A small motor in a toy's foot stands at right angles to the gear shafts. This wheel takes its drive round the corner and passes it on.

Measure w along the wheel's shaft from the motor's axis, which crosses it. The motor's acetal pinion has 8 teeth, module 0.5, profile shift +0.35, and lies 4.1 to 9.5 mm from the shaft's axis. The reduction here is 3.5 to 1. The next gear is also acetal: 30 teeth, module 0.5, shift -0.35, centre distance 9.5 mm, between w = -2.9 and -1.1. The shaft is 2 mm steel, knurled, and turns with the wheel. Housing faces stand at w = -3.05 and 4.45.

The motor gives 0.6 mN·m at 9,500 rpm and about 1.05 at its current limit. The drive is greased and must run quietly. We use 400,000 a year.

A ratio of 3.5 on an 8-tooth pinion asks for 28 teeth, and crossed axes ask for them on the wheel's face. They stand on a disc 15.9 mm across and 1.3 mm thick, at a pitch radius of 7 mm, and widen outward. The pinion's tips reach w = 2.6, so the disc starts at 3.0. The face teeth end at about 1.8, just short of the pinion's roots.

The output is an 8-tooth pinion in one piece with the disc, shifted +0.35 to match the next gear. At the current limit it carries 1.05 x 3.5 / 2 = 1.8 N. Over a 1.8 mm face, with a form factor of 0.3, that is 1.8 / (0.5 x 1.8 x 0.3) = 7 MPa.

Both neighbours are acetal, so I choose nylon, PA6, to avoid rubbing like on like. Both sets of teeth open in the same direction, so one core of an injection mould forms them, and the back stays flat. The 1.95 mm bore grips the knurl. The wheel is 7.2 mm long, which leaves 0.15 mm at each housing face.

The model, in build123d:

```python
"""Crown wheel."""

import math
from build123d import *

DRAFT = 1.0
PIN_DRAFT = 0.5
LEAD_IN = 0.4
MODULE, SHIFT, BACKLASH = 0.5, 0.35, 0.09
PINION_Z = 8
CROWN_Z = 28
SECOND_W = (-2.9, -1.1)
CROWN_W = (3.0, 4.3)
SHAFT_D = 2


def turned(point, about, angle):
    a, du, dv = math.radians(angle), point[0] - about[0], point[1] - about[1]
    return about[0] + du * math.cos(a) - dv * math.sin(a), about[1] + du * math.sin(a) + dv * math.cos(a)


def toward(point, distance, angle):
    return turned((point[0] + distance, point[1]), point, angle)


def outline(corners, grow=0.0):
    """A polygon of (u, v) or (u, v, radius), moved outward by grow."""
    points = [Vector(c[0], c[1]) for c in corners]
    hand = math.copysign(1, sum(a.cross(b).Z for a, b in zip(points, points[1:] + points[:1])))
    ends, edges = [], []
    for k, corner in enumerate(corners):
        before, after = (points[k] - points[k - 1]).normalized(), (points[(k + 1) % len(points)] - points[k]).normalized()
        bend = math.atan2(before.cross(after).Z, before.dot(after))
        out = (before - after).normalized() * math.copysign(1, bend)
        point = points[k] + out * (hand * grow / math.cos(bend / 2))
        if len(corner) > 2 and corner[2]:
            radius = max(corner[2] + grow * math.copysign(1, bend * hand), 0.15)
            run = radius * math.tan(abs(bend) / 2)
            ends.append((point - before * run, point - (before - after).normalized() * (radius / math.cos(bend / 2) - radius), point + after * run))
        else:
            ends.append((point,))
    for this, following in zip(ends, ends[1:] + ends[:1]):
        edges += [Edge.make_three_point_arc(*this)] if len(this) == 3 else []
        edges.append(Edge.make_line(this[-1], following[0]))
    return Wire(edges)


def post(at, d, w0, w1, draft=PIN_DRAFT, edge=0.0):
    """A round boss, pin or hole of diameter d at w0, narrowing toward w1, where its edge may be broken."""
    r1, way = d / 2 - abs(w1 - w0) * math.tan(math.radians(draft)), math.copysign(1, w1 - w0)
    return spun([(0, w0), (d / 2, w0), *([(r1, w1 - way * edge), (r1 - edge, w1)] if edge else [(r1, w1)]), (0, w1)], at)


def funnel(at, d, w0, w1, edge=LEAD_IN, draft=PIN_DRAFT):
    """A hole with a lead-in at its mouth w0, narrowing to diameter d at w1."""
    r, way = d / 2 + lean(abs(w1 - w0), draft), math.copysign(1, w1 - w0)
    return spun([(0, w0 - way * 0.1), (r + edge + 0.1, w0 - way * 0.1), (r, w0 + way * edge), (d / 2, w1), (0, w1)], at)


def spun(profile, at=(0, 0)):
    """A profile of (radius, w) turned about the pull."""
    return Solid.revolve(Face(Plane.XZ * outline(profile)), 360, Axis.Z).moved(Pos(*at))


def lean(depth, draft=DRAFT):
    return depth * math.tan(math.radians(draft))


def teeth(count, shift):
    """An involute gear's outline, 20 degrees, with a tooth on +X."""
    pitch, alpha = MODULE * count / 2, math.radians(20)
    base, tip, root = pitch * math.cos(alpha), pitch + MODULE * (1 + shift - 0.12 * (count < 12)), pitch - MODULE * (1.25 - shift)
    half = (MODULE * (math.pi / 2 + 2 * shift * math.tan(alpha)) - BACKLASH) / (2 * pitch) + math.tan(alpha) - alpha
    angle = lambda r: math.degrees(half - math.tan(math.acos(min(base / r, 1))) + math.acos(min(base / r, 1)))
    radii, edges = (root, (max(base, root) + tip) / 2, tip), []
    for k in range(count):
        at = lambda r, side, tooth=k: toward((0, 0), r, 360 * tooth / count + side * angle(r))
        edges += [Edge.make_three_point_arc(*[at(r, -1) for r in radii]), Edge.make_line(at(tip, -1), at(tip, 1)),
                  Edge.make_three_point_arc(*[at(r, 1) for r in radii[::-1]]), Edge.make_line(at(root, 1), at(root, -1, k + 1))]
    return Face(Wire(edges))


def wheel_of(count, shift, w0, w1):
    return Solid.extrude(Pos(Z=w0) * teeth(count, shift), (0, 0, w1 - w0))


def shaft_bore(mouth, end):
    """A bore that grips a shaft's knurl."""
    return funnel((0, 0), SHAFT_D - 0.05, mouth, end, 0.25, 0)


pitch, face = MODULE * CROWN_Z / 2, MODULE * (PINION_Z / 2 + SHIFT - 0.8)
with BuildPart() as part:
    add(post((0, 0), 2 * (pitch + 0.95), *CROWN_W, 0))
    add(wheel_of(PINION_Z, SHIFT, SECOND_W[0], CROWN_W[0]))
    tooth = Solid.make_loft([Plane.YZ.offset(r) * outline([(-root, CROWN_W[0] + 0.1), (-tip, face), (tip, face), (root, CROWN_W[0] + 0.1)])
                             for r, root, tip in ((pitch - 0.2, 0.46, 0.13), (pitch + 0.85, 0.66, 0.08))], ruled=True)
    with PolarLocations(0, CROWN_Z):
        add(tooth)
    add(shaft_bore(SECOND_W[0], 20), mode=Mode.SUBTRACT)

result = part.part
```
